- Joins a chuck to the spindle of a welding positioner and passes 200 A of welding current to a brush.
- Datum: back face, on the spindle's axis.
- Spindle nose: 99.9 mm across, enters 8 mm from the back. It has six M6 threads on an 82 mm circle, 13 mm deep.
- Chuck in front: 200 mm across, recess 165 mm wide and 5 mm deep, three M10 threads on a 180 mm circle, 20 mm deep. It must seat on its outer face. The chuck can't be screwed from its front.
- Brush: 25 mm high and 32 mm wide, pressed on the back with 20 N; its middle is 111.5 mm from the axis.
- A 60.3 mm pipe passes through.
- Load: 540 N across, 195 mm in front of the datum. Torque 75 N m.
- Spatter; 600 a year.

The brush, with its corners, covers radii from 99 to 125 mm, so the disc is 250 mm across. It starts as a laser-cut ring of S235, 20 mm thick when finished and 24 mm at the spigot, turned on both sides. It is blackened, with the brush track and the chuck's seat masked and left bare to conduct.

In front a 164.98 mm spigot centres the chuck. It is 4 mm high in a 5 mm recess, so the chuck seats on the face outside it. At the back a 100 mm recess, 8 mm deep, takes the nose. The bore is 65 mm.

The M10 screws go in from behind. Their heads sink 11 mm, below the brush's surface, and the 18 mm counterbores end at radius 99 mm, where the track begins. The six M6 screws go in from the front, with heads sunk 7 mm under the chuck. Both sets keep 9 mm of steel under the head. The level load puts about 4 x 101 N m / (6 x 0.082 m) = 0.8 kN on the worst M6 screw.

The part in FreeCAD (millimetres):

```python
"""Faceplate. The back, on which the brush runs, lies on z = 0."""

import math

import FreeCAD as App
import Part
from FreeCAD import Vector

BORE = 65
NOSE_D = 100
NOSE_PCD = 82
NOSE_M = 6
NOSE_SCREWS = 6
PLATE_D = 250
PLATE_T = 20
PLATE_EDGE = 1.5
PLATE_RECESS = 8
SPIGOT_D, SPIGOT_H, SPIGOT_PLAY, CHUCK_PCD, CHUCK_M = 165, 4, 0.02, 180, 10  # back plate 200 for a plain chuck
NOSE_SINK, CHUCK_SINK = (11, 7), (18, 11)  # counterbores
CLEAR = {3: 3.4, 4: 4.5, 5: 5.5, 6: 6.6, 10: 11}


def polar(radius, angle, z=0):
    a = math.radians(angle)
    return Vector(radius * math.cos(a), radius * math.sin(a), z)


def ring(circle, count, start=0, z=0):
    return [polar(circle / 2, start + 360 * k / count, z) for k in range(count)]


PLATE_H = PLATE_T + SPIGOT_H
SPIGOT_R = (SPIGOT_D - SPIGOT_PLAY) / 2
PLATE_BORE = [(NOSE_D / 2 + 0.5, 0), (NOSE_D / 2, 0.5), (NOSE_D / 2, PLATE_RECESS), (BORE / 2, PLATE_RECESS), (BORE / 2, PLATE_H)]
PLATE_BACK = [(PLATE_D / 2 - 0.5, 0), (PLATE_D / 2, 0.5)]
PLATE_FRONT = [(SPIGOT_R - 0.5, PLATE_H), (SPIGOT_R, PLATE_H - 0.5), (SPIGOT_R, PLATE_T), (PLATE_D / 2 - PLATE_EDGE, PLATE_T),
               (PLATE_D / 2, PLATE_T - PLATE_EDGE)]


def turned(*profile):
    points = [Vector(r, 0, z) for r, z in profile]
    face = Part.Face(Part.makePolygon(points + points[:1]))
    return face.revolve(Vector(0, 0, 0), Vector(0, 0, 1), 360)


def screw_hole(point, direction, diameter, sink):
    hole = Part.makeCylinder(diameter / 2, PLATE_H, point, direction)
    return hole.fuse(Part.makeCylinder(sink[0] / 2, sink[1], point, direction))


plate = turned(*PLATE_BORE, *PLATE_FRONT, *PLATE_BACK[::-1])
for point in ring(NOSE_PCD, NOSE_SCREWS, z=PLATE_H):
    plate = plate.cut(screw_hole(point, Vector(0, 0, -1), CLEAR[NOSE_M], NOSE_SINK))
for point in ring(CHUCK_PCD, 3, 30):
    plate = plate.cut(screw_hole(point, Vector(0, 0, 1), CLEAR[CHUCK_M], CHUCK_SINK))

result = plate
Part.show(result)
```
